All lines of a splash-proof robot enter through the rear of its base, and this part closes that end and carries the connectors. Measured from the middle and from the table, the opening behind it is 94 mm wide and 23 to 166 mm high. Four M4 threads lie at ±56.5 mm, at heights of 22 and 157 mm, under a gasket squeezed to 2 mm. The end face is 170 mm wide at the foot, which is 9 mm high, 134 mm above that, and 128 mm from 74 to 185 mm up; from there it narrows to 116 mm at its top, at 196 mm.

It must hold two M20 × 1.5 connectors with 27 mm heads, one M16 × 1.5 connector, an M10 × 1 vent valve, seven M8 × 1 tube unions with 10 mm hexagons, and an M4 earth stud. The unions and the M16 connector reach 18 mm behind its outer face, into the opening. Make 500 a year.

Twelve threaded openings share one flat wall, so the thread length sets its thickness. In 6 mm aluminium the M20 and M16 threads get four turns and the M8 and M10 threads six, and connectors, valve and unions need no nuts inside. The blank is laser cut, then drilled and tapped.

The two large connectors stand one above the other, 29 mm apart, which leaves 2 mm between their heads. Six unions stand in a block at 19 mm across and 18 or 19 mm up, so that a socket fits over each hexagon. The M16 connector, 38 mm from the middle, passes the side of the opening by 1 mm.

The earth stud sits alone at 125 mm, above the connectors. On the inside its hole has a 10 mm seat, 0.3 mm deep, which stays free of anodising so that the lug makes contact.

The part in FreeCAD (millimetres):

```python
"""Rear plate, drawn lying on its inner face (z = 0): x runs across from the middle, y up from the table, z outward."""

import FreeCAD as App
import Part
from FreeCAD import Vector

BASE_H = 196
CLEAR = {3: 3.4, 4: 4.5, 5: 5.5, 8: 9}
EARTH_SEAT_D = 10
EARTH_SEAT_DEEP = 0.3
BASE_HALF = 64
BASE_SKIRT = 67
BASE_SIDE = [(BASE_SKIRT, 51), (BASE_SKIRT + 1, 52), (BASE_SKIRT + 1, 57), (BASE_HALF, 74), (BASE_HALF, BASE_H - 11), (BASE_HALF - 6, BASE_H)]
END_T, END_LOW = 6, 3
END_BOLTS = [(y, z) for y in (-56.5, 56.5) for z in (22, 157)]
END_SIDE = [(BASE_SKIRT, END_LOW), (BASE_SKIRT, 57), *BASE_SIDE[3:5], (BASE_HALF - 5.7, BASE_H - 0.5)]
POWER_AT, SIGNAL_AT, USER_AT, VENT_AT, EARTH_AT = (12, 63), (12, 34), (38, 92), (-30, 86), (0, 125)  # rear plate
USER_UNIONS = [(y, z) for z in (51, 32) for y in (-40, -21)]
PURGE_UNIONS = [(-40, 69), (-21, 69), (39, 62)]
MAIN_THREAD, USER_THREAD, VENT_THREAD, UNION_THREAD = (20, 1.5), (16, 1.5), (10, 1), (8, 1)


def holes(shape, spots, z, d, deep, way=-1):
    """Holes from a face at height z; way is -1 from above and 1 from below."""
    base = z - deep if way < 0 else z
    return shape.cut([Part.makeCylinder(d / 2, deep, Vector(x, y, base)) for x, y in spots])


def both_sides(side):
    return [*side, *[(-y, z) for y, z in reversed(side)]]


def end_blank():
    points = [Vector(x, y, 0) for x, y in both_sides(END_SIDE)]
    end = Part.Face(Part.makePolygon(points + points[:1])).extrude(Vector(0, 0, END_T))
    corners = [e for e in end.Edges if e.BoundBox.ZLength > END_T / 2 and abs(e.CenterOfMass.y - END_LOW) < 0.01]
    end = end.makeFillet(2, corners)
    return holes(end, END_BOLTS, END_T, CLEAR[4], END_T)


plate = end_blank()
plate = holes(plate, [POWER_AT, SIGNAL_AT], END_T, MAIN_THREAD[0], END_T)
plate = holes(plate, [USER_AT], END_T, USER_THREAD[0], END_T)
plate = holes(plate, [VENT_AT], END_T, VENT_THREAD[0], END_T)
plate = holes(plate, USER_UNIONS + PURGE_UNIONS, END_T, UNION_THREAD[0], END_T)
plate = holes(plate, [EARTH_AT], END_T, 4, END_T)
plate = holes(plate, [EARTH_AT], 0, EARTH_SEAT_D, EARTH_SEAT_DEEP, 1)

result = plate
Part.show(result)
```
